Four legs carry a spraying drone, and each needs a socket that fixes it under the moulded body. The datum is the point where the leg's axis meets the plane of the body's underside; y points outward.

- Leg: round tube, 19.05 mm, sloping outward by 21 degrees from the vertical. Its top end stops 9 mm down its own axis. A 2.4 mm pilot hole in its +x side, 31 mm below that end, takes a 2.9 mm thread-forming screw.
- Body: three bosses with pilot holes for 4.2 mm thread-forming screws, at (±18, 5) and (0, -19). They end flush with the underside, 9.2 mm wide; round them it is open, but for thin ribs.
- The foot is 423 mm down the leg. A 3 g landing pushes it up with 255 N.
- The leg must not turn or pull out, yet must be changed with a hex key in the field.
- Mud, pesticide, daily rinsing.
- 2,000 a year.

A bent leg must come out easily, so the tube is clamped. The socket is 56 mm long, slit along its outer side and closed by two screws through moulded ears. A third, small screw between them pins the tube, because friction alone can't be trusted after mud and rinsing.

Glass-filled nylon is moulded with one slide for the sloping bore and another for the flange's face. A moulded bore would taper, so it is drilled and reamed to 19.08 mm and grips 47 mm of leg. The wall round it is 3 mm.

The foot lies 152 mm outboard, so a landing levers the flange about the rims of the two outer bosses, 9.6 mm outboard, for the body is open beyond them: 255 x 142.4 / 28.6 = 1270 N on the single inner screw, if the other two give no help. Spread over about 14 mm of thread that is just under 7 MPa in the body's plastic. The flange is 4.5 mm thick at its middle.

The part in build123d (millimetres):

```python
"""Leg socket."""

import math
from build123d import *

DRAFT = 0.6  # mouldings
PILOT_35 = 3.0
CLEAR_35 = 3.8
CLEAR_4 = 4.5
GEAR_TUBE = 19.05
CLAMP_D = 25
LEG_SPLAY = 21
LEG_SEAT = 9
SOCKET_LENGTH, SOCKET_FLANGE, SOCKET_EARS = 56, 4.5, (31, 49)
SOCKET_SCREWS = [(18, 5), (-18, 5), (0, -19)]
SOCKET_DRILL, SOCKET_BORE = 18.5, GEAR_TUBE + 0.03  # reamed
EAR_D, EAR_OFFSET, EAR_LENGTH, SLIT = 8.4, 14.5, 8, 1.4
SOCKET_PIN, PIN_SCREW_SEAT = 40, CLAMP_D / 2 - 0.8  # a screw through the clamp pins it to the leg
X, Y, Z = Vector(1, 0, 0), Vector(0, 1, 0), Vector(0, 0, 1)
CUT = Mode.SUBTRACT
SIDES = (1, -1)


def sin(degrees):
    return math.sin(math.radians(degrees))


def cos(degrees):
    return math.cos(math.radians(degrees))


def tan(degrees):
    return math.tan(math.radians(degrees))


def peg(at, way, d, length, draft=0.0):
    """A round boss or hole that starts at diameter d and narrows along its way."""
    plane = Plane(origin=at, z_dir=way)
    return Solid.make_cone(d / 2, d / 2 - length * tan(draft), length, plane) if draft else Solid.make_cylinder(d / 2, length, plane)


def outline(points, radius=0.0):
    """A polygon in plan with its corners rounded."""
    area = sum(a[0] * b[1] - a[1] * b[0] for a, b in zip(points, points[1:] + points[:1]))
    face = Face(Wire.make_polygon([(*p, 0) for p in (points if area > 0 else points[::-1])]))
    return face.fillet_2d(radius, face.vertices()) if radius else face


def inset(points, by):
    """The corners of an anticlockwise polygon whose sides are moved inward."""
    out = []
    for a, b, c in zip(points[-1:] + points[:-1], points, points[1:] + points[:1]):
        m, n = ((Vector(*q) - Vector(*p)).normalized().cross(-Z) for p, q in ((a, b), (b, c)))
        out.append(tuple(Vector(*b) + (m + n) * (by / (1 + m.dot(n))))[:2])
    return out


def prism(points, z0, z1, draft=0.0, radius=0.0):
    """An anticlockwise polygon drawn from z0 to z1, narrowing by its draft."""
    if not draft:
        return Solid.extrude(Pos(0, 0, z0) * outline(points, radius), Z * (z1 - z0))
    foot, top = [(*p, z0) for p in points], [(*p, z1) for p in inset(points, abs(z1 - z0) * tan(draft))]
    walls = [[foot[k - 1], foot[k], top[k], top[k - 1]] for k in range(len(points))]
    solid = Solid(Shell([Face(Wire.make_polygon(corners)) for corners in (foot, top, *walls)]))
    return solid.fillet(radius, [e for e in solid.edges() if abs((e @ 1).Z - (e @ 0).Z) > 0.01]) if radius else solid


def lathe(profile):
    """The solid of a profile of (radius, z) about Z."""
    return Solid.revolve(Face(Wire.make_polygon([(r, 0, z) for r, z in profile])), 360, Axis.Z)


def drilled(d, depth):
    """A blind hole up Z, with the drill's point."""
    return lathe([(0, 0), (d / 2, 0), (d / 2, depth), (0, depth + d / 2 * tan(31))])


def seat(at, way=Z):
    """A place at that point, with its Z turned that way."""
    return Plane(origin=at, z_dir=way).location


DOWN_LEG = Vector(0, sin(LEG_SPLAY), -cos(LEG_SPLAY))
OFF_LEG = Vector(0, cos(LEG_SPLAY), sin(LEG_SPLAY))
ON_LEG = Plane(origin=(0, 0, 0), x_dir=-X, z_dir=DOWN_LEG).location


def pin_hole(at, way):
    """For the screw that pins a clamp, with a flat for its head."""
    return [peg(at, way, 3.2, CLAMP_D), peg(Vector(at) + way * PIN_SCREW_SEAT, way, 6.4, 2)]


def ear(at, way):
    """A pair of lugs for one clamp screw."""
    return [peg(at, way * s, EAR_D, EAR_LENGTH, 1) for s in SIDES]


def ear_holes(at, way):
    """Clear on the side of the head, a pilot hole on the other."""
    return [peg(at, way, CLEAR_35, EAR_LENGTH + 1), peg(at, -way, PILOT_35, EAR_LENGTH + 1)]


def leg_slit(start, end):
    """The slit along the outer side of a leg clamp; it widens toward the foot."""
    lean = (end - start) * tan(0.5)
    section = [(-SLIT / 2, start), (SLIT / 2, start), (SLIT / 2 + lean, end), (-SLIT / 2 - lean, end)]
    return ON_LEG * Solid.extrude(Face(Wire.make_polygon([(x, 0, z) for x, z in section])), Y * 25)


def leg_socket_room():
    """As moulded: the bore is drilled and reamed afterwards."""
    return [peg(DOWN_LEG * SOCKET_LENGTH, -DOWN_LEG, SOCKET_DRILL - 0.1, SOCKET_LENGTH + 7, 0.8), leg_slit(20, SOCKET_LENGTH)]


def flange_underside(x):
    """The socket's flange thins by its draft."""
    return abs(x) * tan(DRAFT) - SOCKET_FLANGE


def socket_moulding():
    flange = [(-24, 2), (-5, -25), (5, -25), (24, 2), (23, 11), (6, 19), (-6, 19), (-23, 11)]
    gable = [(30, 1), (-30, 1), *((x, flange_underside(x)) for x in (-30, 0, 30))]
    ears = [DOWN_LEG * s + OFF_LEG * EAR_OFFSET for s in SOCKET_EARS]
    with BuildPart() as socket:
        add(peg(DOWN_LEG * -8, DOWN_LEG, CLAMP_D, SOCKET_LENGTH + 8))
        split(bisect_by=Plane.XY, keep=Keep.BOTTOM)
        add(prism(flange, 0, -SOCKET_FLANGE - 1, 0, 4) & Rot(90, 0, 0) * prism(gable, -40, 40))
        add([lug for at in ears for lug in ear(at, X)])
        add([*leg_socket_room(), *pin_hole(DOWN_LEG * SOCKET_PIN, X)], mode=CUT)
        add([hole for at in ears for hole in ear_holes(at, X)], mode=CUT)
    return socket.part


with BuildPart() as socket:
    add(socket_moulding())
    add(seat(DOWN_LEG * SOCKET_LENGTH, -DOWN_LEG) * drilled(SOCKET_DRILL, SOCKET_LENGTH - LEG_SEAT), mode=CUT)
    add(peg(DOWN_LEG * SOCKET_LENGTH, -DOWN_LEG, SOCKET_BORE, SOCKET_LENGTH - LEG_SEAT), mode=CUT)
    add([peg((x, y, 0), -Z, CLEAR_4, SOCKET_FLANGE) for x, y in SOCKET_SCREWS], mode=CUT)

result = socket.part
```
